In a battery toy a small brushed motor drives the first wheel of a gear train. We need the pinion on its shaft.

- Shaft: steel, 2 mm, knurled, standing 9 mm out of the motor's face. A bearing boss takes up the first 1.6 mm.
- Mating wheel: 30 teeth, module 0.5, 20° pressure angle, profile shift −0.35 module, acetal. Its axis is 10 mm from the shaft, and its teeth lie 7.0 to 8.8 mm from the motor's face.
- Reduction 3 to 1.
- A housing wall stands 9.2 mm from the motor's face.
- 9,000 rpm at work, 12,500 rpm free, both directions; 3.6 N mm at stall. It must not slip on the shaft.
- Light grease, indoor use, quiet running.
- 300,000 a year.

Three to one against 30 teeth means 10 teeth, and 10 teeth of standard form would be undercut at the root. A profile shift of +0.35 module thickens them. It matches the wheel's −0.35, so the centre distance stays at 10 mm.

Strength is no issue: 3.6 N mm at 2.5 mm radius is 1.4 N, or about 5 MPa over the wheel's 1.8 mm. I choose moulded acetal for quiet running and low wear.

The grip on the shaft matters more. The bore is 1.95 mm for a press fit on the 2 mm knurl, with 1.1 mm of material left under the tooth roots. The pinion is 4.1 mm long, more than twice the wheel's width, only to hold more of the shaft. The teeth run its whole length, so it is a plain toothed bar that leaves the mould straight.

CAD program (FreeCAD, mm):

```python
"""Motor pinion. The shaft's axis is y and points to +y; the motor's face lies at y = 5.8."""

import math
import FreeCAD as App
import Part
from FreeCAD import Vector

MODULE = 0.5
PINION = 10
SHIFT = 0.35
BACKLASH = 0.09
WHEEL_Y = ((12.8, 14.6), (10.5, 12.3), (8.2, 10), (2.8, 7.2))
PINION_FROM = (10.5, 10.1, 7.8, 2.6)
AXLE_D = 2


def polar(r, angle, y):
    return Vector(r * math.cos(math.radians(angle)), y, r * math.sin(math.radians(angle)))


def rod(y0, y1, d):
    return Part.makeCylinder(d / 2, y1 - y0, Vector(0, y0, 0), Vector(0, 1, 0))


def teeth_outline(teeth, shift, y):
    """Involute teeth, 20 degrees, the first on +x."""
    pitch, angle = MODULE * teeth / 2, math.radians(20)
    base, tip, root = pitch * math.cos(angle), pitch + MODULE * (0.9 + shift), pitch - MODULE * (1.25 - shift)

    def involute(r):
        a = math.acos(min(base / r, 1))
        return math.tan(a) - a

    def half(r):
        thickness = MODULE * (math.pi / 2 + 2 * shift * math.tan(angle)) - BACKLASH / 2
        return math.degrees(thickness / (2 * pitch) + involute(pitch) - involute(r))

    def at(r, side, k):
        return polar(r, k * 360 / teeth + side * half(r), y)

    low, edges = max(base, root), []
    for k in range(teeth):
        up, down = [[at(r, side, k) for r in (root, (low + tip) / 2, tip)] for side in (-1, 1)]
        edges += [
            Part.Arc(*up).toShape(),
            Part.LineSegment(up[2], down[2]).toShape(),
            Part.Arc(*down[::-1]).toShape(),
            Part.LineSegment(down[0], at(root, -1, (k + 1) % teeth)).toShape(),
        ]
    return Part.Face(Part.Wire(edges))


def toothed(teeth, y0, y1):
    return teeth_outline(teeth, SHIFT if teeth == PINION else -SHIFT, y0).extrude(Vector(0, y1 - y0, 0))


def make_motor_pinion():
    pinion = toothed(PINION, PINION_FROM[0], WHEEL_Y[0][1])
    return pinion.cut(rod(0, 16, AXLE_D - 0.05))


result = make_motor_pinion()
Part.show(result)
```
